A hand lever locks a removable unit to its base by pushing a slide. Datum: the pivot axis, y to the rear, mm.

It turns on a 6 mm shoulder screw, between a 30 mm thrust washer above and the screw's head, 3.5 apart; a wave washer takes 0.5 of that. Two round stops, 7 across, stand at (±66.6, 28.5). The slide below has a cross slot 4.4 wide and must move 22.1 fore and aft, evenly about the pivot, driven by a 4 mm pin. A sprung 5 mm ball presses down from above at (-19.5, 0) and must click in at both ends of the swing.

The 30 mm knob hangs underneath on an M3 countersunk screw. It must stay reachable behind the instrument's rear face at y = 87, inside an opening of x = ±122. A hand may push 60 N against a stop. Indoors, wiped with ethanol; 3,000 a year.

The washers leave 3 mm, so the lever is a flat blank of 3 mm stainless 304, laser-cut, countersunk for the knob's screw and tumbled for bare hands.

With an arm 30 mm wide, the stops allow 104° of swing, from 38° to 142°. The pin sits at right angles to the arm. For 22.1 mm of slide travel its radius is 22.1 / (2 × sin 52°) = 14 mm.

An arm of 132 mm brings the knob's centre to x = ±104 at the ends. Its edge clears the opening by 3 mm and stands 9 mm out behind the rear face.

Round the pivot the lever widens to a disc of 24 mm radius, which carries two 3.5 mm holes for the ball, 104° apart. Pushing 60 N against a stop 70 mm out gives 60 × 62 / (3 × 30² / 6) = 8 MPa.

The model, in FreeCAD:

```python
"""Lever, drawn from the pivot axis with its arm along x and its underside at z = 0; in place it stands turned by 38 to 142 degrees about z."""

import math

import FreeCAD as App
import Part
from FreeCAD import Vector

LEVER_L, LEVER_SET, LEVER_T, LEVER_R, KNOB_D = 132, 52, 3, 24, 30
YOKE_R = 14
CLICK_R = 19.5
CLICK_D = 3.5
FILLET_R = 10


def clearance(d):
    return {3: 3.4, 4: 4.5, 5: 5.5}[d]


def rod(d, z0, z1, x=0, y=0):
    return Part.makeCylinder(d / 2, abs(z1 - z0), Vector(x, y, z0), Vector(0, 0, z1 - z0))


def countersunk(d, z0, z1, x, y):
    """Holes for ISO 10642 screws, whose heads lie at z0."""
    head = Part.makeCone(1.12 * d, 0.52 * d, 0.6 * d, Vector(x, y, z0), Vector(0, 0, z1 - z0))
    return rod(clearance(d), z0, z1, x, y).fuse(head)


# Centre of the fillet between the disc and the arm, and its ends and middle
knob_r = KNOB_D / 2
fy = knob_r + FILLET_R
fx = math.sqrt((LEVER_R + FILLET_R) ** 2 - fy**2)
tx = fx * LEVER_R / (LEVER_R + FILLET_R)
ty = fy * LEVER_R / (LEVER_R + FILLET_R)
mid = (math.pi + math.atan2(fy, fx) + 1.5 * math.pi) / 2
mx = fx + FILLET_R * math.cos(mid)
my = fy + FILLET_R * math.sin(mid)

outline = Part.Wire([
    Part.Arc(Vector(LEVER_L, -knob_r, 0), Vector(LEVER_L + knob_r, 0, 0), Vector(LEVER_L, knob_r, 0)).toShape(),
    Part.LineSegment(Vector(LEVER_L, knob_r, 0), Vector(fx, knob_r, 0)).toShape(),
    Part.Arc(Vector(fx, knob_r, 0), Vector(mx, my, 0), Vector(tx, ty, 0)).toShape(),
    Part.Arc(Vector(tx, ty, 0), Vector(-LEVER_R, 0, 0), Vector(tx, -ty, 0)).toShape(),
    Part.Arc(Vector(tx, -ty, 0), Vector(mx, -my, 0), Vector(fx, -knob_r, 0)).toShape(),
    Part.LineSegment(Vector(fx, -knob_r, 0), Vector(LEVER_L, -knob_r, 0)).toShape(),
])
lever = Part.Face(outline).extrude(Vector(0, 0, LEVER_T))

for angle in (90 - LEVER_SET, 90 + LEVER_SET):  # the ball clicks in at both ends
    a = math.radians(angle)
    lever = lever.cut(rod(CLICK_D, 0, LEVER_T, CLICK_R * math.cos(a), CLICK_R * math.sin(a)))
lever = lever.cut(rod(6.2, 0, LEVER_T))
lever = lever.cut(rod(4, 0, LEVER_T, 0, -YOKE_R))
lever = lever.cut(countersunk(3, LEVER_T, 0, LEVER_L, 0))

result = lever
Part.show(result)
```
